Ahead of a mine flail's rotor, a push bar bends down scrub. It is a closed three-sided tube between two horns. Its back and top plates, 6 mm thick, are settled; the underside is yours.

- Datum: the back plate's rear face, at the height of the horns' lower flanges.
- Those flanges carry the underside. They rise forward at 11.2°, are 100 mm wide, and measure 2,060 mm over their outer edges.
- The top plate's lower face is 62 mm above the flanges at the datum, and closes on them by 0.52 mm for each millimetre forward.
- Scrub pushes back with up to 15 kN at mid-span.
- Soil, stones and nearby blasts. One per machine, 40 a year.

The underside closes the tube, so it works in bending together with the other two plates. At 6 mm thick the whole section has a modulus of about 32 cm³ against a push from the front. With 15 kN in the middle of 1,860 mm that gives about 220 MPa, which calls for S355 and not mild steel.

The thickness also fixes the width. A 6 mm plate lying on the flanges meets the top plate 108 mm ahead of the datum, so it is about 110 mm wide along its slope. Its rear edge comes flush with the back plate, which stands on it.

The length is 2,050 mm, 5 mm short of the horns' outer edges at each end, which leaves a step for the fillet weld. It is a plain laser-cut strip, unbent, painted after welding.

The model, in build123d:

```python
"""Crossbar bottom. X forward, Z up, y = 0 at mid-span; the brief's datum, on the flanges' upper faces, lies at x = 2845, z = 196."""

from math import atan2, cos, degrees, radians, sin, tan
from build123d import *

def step(point, length, angle):
    """The point that lies length away, at angle above the first axis."""
    return point[0] + length * cos(radians(angle)), point[1] + length * sin(radians(angle))


def heading(a, b):
    return degrees(atan2(b[1] - a[1], b[0] - a[0]))


def on_line(a, b, x):
    return x, a[1] + (b[1] - a[1]) * (x - a[0]) / (b[0] - a[0])


HEAVY = 10
HEAD_Y = 1030
HORN_BOTTOM = [(2522, 122), (2978, 212)]
CROSSBAR_X = 2845


def flat(corners):
    """The face inside an outline, its corners rounded as they say."""
    spots = [Vector(c[0], c[1]) for c in corners]
    edges, ends = [], []
    for k, corner in enumerate(corners):
        here, r = spots[k], corner[2] if len(corner) > 2 else 0
        back, on = ((spots[(k + i) % len(spots)] - here).normalized() for i in (-1, 1))
        half = radians(back.get_angle(on)) / 2
        ends.append((here + back * (r / tan(half)), here + on * (r / tan(half))))
        if r:
            crown = here + (back + on).normalized() * (r / sin(half) - r)
            edges.append(Edge.make_three_point_arc(ends[k][0], crown, ends[k][1]))
    edges += [Edge.make_line(a[1], b[0]) for a, b in zip(ends, ends[1:] + ends[:1]) if (a[1] - b[0]).length > 1e-6]
    face = Face(Wire.combine(edges, 1e-5)[0])
    return face if face.normal_at().Z > 0 else -face


def inset(corners, by, closed=True):
    """The outline, or the open line, moved to its left."""
    shifted, count = [], len(corners)
    for k, corner in enumerate(corners):
        before, after = heading(corners[k - 1], corner), heading(corner, corners[(k + 1) % count])
        if not closed:
            before, after = after if k == 0 else before, before if k == count - 1 else after
        turn = (after - before + 180) % 360 - 180
        r = max(corner[2] - (by if turn > 0 else -by), 0) if len(corner) > 2 and corner[2] else 0
        shifted.append((*step(corner, by / cos(radians(turn / 2)), before + turn / 2 + 90), r))
    return shifted


class Strip(BaseSketchObject):
    """The section of a bent plate whose metal lies to the left of a line."""

    def __init__(self, line, t):
        super().__init__(flat([*line, *inset(line, t, closed=False)[::-1]]))


def in_horn(flange, x, depth=HEAVY):
    return on_line(*inset(flange, depth, closed=False), x)


line = [in_horn(HORN_BOTTOM, CROSSBAR_X + 1.3), in_horn(HORN_BOTTOM, 2953.8)]
t = 6
width = 2 * HEAD_Y - 10

with BuildPart() as part:
    with BuildSketch(Plane.XZ):
        Strip(line, t)
    extrude(amount=width / 2, both=True)

result = part.part
```
